A stainless cross beam, 70 mm square with 3 mm walls and 6 mm corner radii, carries upright rails with suction cups. Each outer rail sits on a 10 mm plate in front of the beam, and this part closes the clamp from behind. Four M8 bolts, 90 mm long under the head, come through the front plate and pass the beam above and below: 78.5 mm apart across it and 70 mm apart along it. Each is pulled to 12.5 kN. The clamp must be easy to loosen and shift along the beam from the front. 300 a year are needed.

To be loosened from the front alone, the clamp can have no loose nuts behind. So this plate is itself the nut: four M8 threads right through, 70 × 78.5 mm apart. Front plate and beam use 80 mm of each bolt, and a 10 mm plate takes the rest and ends flush.

It is cut by laser from S355, drilled, tapped and painted. It measures 96 × 104.5 mm, with every thread centred 13 mm from the edges.

The beam's flat back ends 29 mm from its middle, and the bolts pull at 39.25 mm. Two bolts make 25 kN × 10.25 mm = 256 Nm over 96 × 10² / 6 = 1,600 mm³, or 160 MPa, which S355 bears well.

CAD program (CadQuery, mm):

```python
"""Clamp plate."""

import cadquery as cq

CLAMP_W = 96
CLAMP_T = 10
CLAMP_BOLTS = (70, 78.5)

result = (
    cq.Workplane("XY")
    .rect(CLAMP_W, CLAMP_BOLTS[1] + 26)
    .extrude(CLAMP_T)
    .edges("|Z")
    .fillet(6)
    .faces(">Z")
    .workplane(origin=(0, 0, CLAMP_T))
    .rarray(*CLAMP_BOLTS, 2, 2)
    .hole(8)
)
```
